Two small servos turn the arms of a robot from inside its chest. Each hangs by its two ears from a side wall, at a distance. Design the distance piece; each servo needs two.

- From the wall's inner face to the ear: 21 mm.
- M2 screws come through the wall at one end and through the ear at the other.
- The ear holes are 35 mm apart. Each hole's centre is 3 mm from the servo's case, which stands up beside the piece.
- Stall torque of the servo: 0.35 N m, about an axis parallel to the pieces.
- 8 a year.

With the case only 3 mm from the hole's centre, the piece can't be thicker than 6 mm. A 4 mm round rod leaves 1 mm free and still has 1 mm of wall round an M2 thread.

At stall the two pieces share a couple of 0.35 / 0.035 = 10 N each. Taken as a cantilever of 21 mm that is 210 N mm, or about 36 MPa at the threaded section. Aluminium 6061-T6 carries that easily, and is stiffer than a plastic rod of the same size, so the servo doesn't twist when the arm reverses.

Drawn rod already has the right diameter. It only needs facing to 21 mm, which sets the servo square to the wall, and an M2 thread 5.5 mm deep in each end. The threads are blind, so solid rod remains in the middle.

CAD program (CadQuery, mm):

```python
"""Shoulder post."""

import cadquery as cq

LEAD = 0.3
M2 = 2
PITCH = {2: 0.4, 3: 0.5, 4: 0.7, 6: 1}
SHOULDER_POST = 21


def tap_drill(d, depth):
    """Core diameter and its depth under a blind thread."""
    return d - PITCH[d], depth + 3 * PITCH[d]


def blind_tap(d, depth):
    core, drilled = tap_drill(d, depth)
    return (
        cq.Workplane("XZ")
        .polyline([
            (0, 0), (d / 2, 0), (d / 2, depth), (core / 2, depth),
            (core / 2, drilled), (0, drilled + 0.3 * core),
        ])
        .close()
        .revolve(360, (0, 0), (0, 1))
    )


def rod(d, length, thread, depth):
    tap = blind_tap(thread, depth)
    return (
        cq.Workplane("XY")
        .circle(d / 2)
        .extrude(length)
        .faces("<Z or >Z")
        .edges()
        .chamfer(LEAD)
        .cut(tap)
        .cut(tap.mirror("XY", (0, 0, length / 2)))
    )


# diameter, length, thread, thread depth
result = rod(4, SHOULDER_POST, M2, 5.5)
```
